Background: a robot's roll gear is split in two so that springs can take out its play. One half is clamped on a spindle by a nut. The other must stay free to turn a degree or two beside it.

Design the piece that passes the nut's force to the clamped half and centres the free half.
- Spindle: 84.98 mm across.
- Free half: bore 100 mm, 5.9 mm thick there, case hardened, with 0.5 mm chamfers.
- Nut: 110 mm across, flat face, on one side; the clamped half's flat web on the other.
- The free half's teeth push it sideways with about 560 N.
- It works in the gearbox's oil, with small, slow movement.
- Quantity: 2,000 a year.

The length decides whether the gear works. At 6.0 mm the bush is 0.1 longer than the free half, so the nut, which overlaps that half, clamps only the bush.

Outside it measures 99.96 mm. This leaves 0.04 in the 100 mm bore, enough for oil and turning but little loss of centring. The tooth force spreads over about 100 × 5 mm, or 1.1 MPa, so a plain oiled surface will do. Inside, 85.05 mm slides over the spindle.

Plain C45 is strong enough: each 10 kN from the nut presses the chamfered end with about 5 MPa. The ring is turned on the end of a tube and parted off, which keeps bore and outside concentric in one clamping. Parting alone won't do for the length: the usual ±0.1 mm could use up the whole gap beside the free half, and a parted end is seldom flat. So the ring is parted off 0.2 mm too long, and that end is ground parallel to the other, to a length of 6.00 to 6.03 mm, and deburred. Chamfers of 0.4 mm on one end ease it into place.

CAD program (FreeCAD, mm):

```python
"""Scissor bush."""

import FreeCAD as App
import Part
from FreeCAD import Vector

LOCK_NUT_AT = 142
SCISSOR_FACE = 148
SCISSOR_BORE = 100

inner = 85.05 / 2
outer = (SCISSOR_BORE - 0.04) / 2
chamfer = 0.4

profile = Part.makePolygon([
    Vector(inner, 0, LOCK_NUT_AT),
    Vector(outer, 0, LOCK_NUT_AT),
    Vector(outer, 0, SCISSOR_FACE - chamfer),
    Vector(outer - chamfer, 0, SCISSOR_FACE),
    Vector(inner + chamfer, 0, SCISSOR_FACE),
    Vector(inner, 0, SCISSOR_FACE - chamfer),
    Vector(inner, 0, LOCK_NUT_AT),
])

result = Part.Face(profile).revolve(Vector(0, 0, 0), Vector(0, 0, 1), 360)
Part.show(result)
```
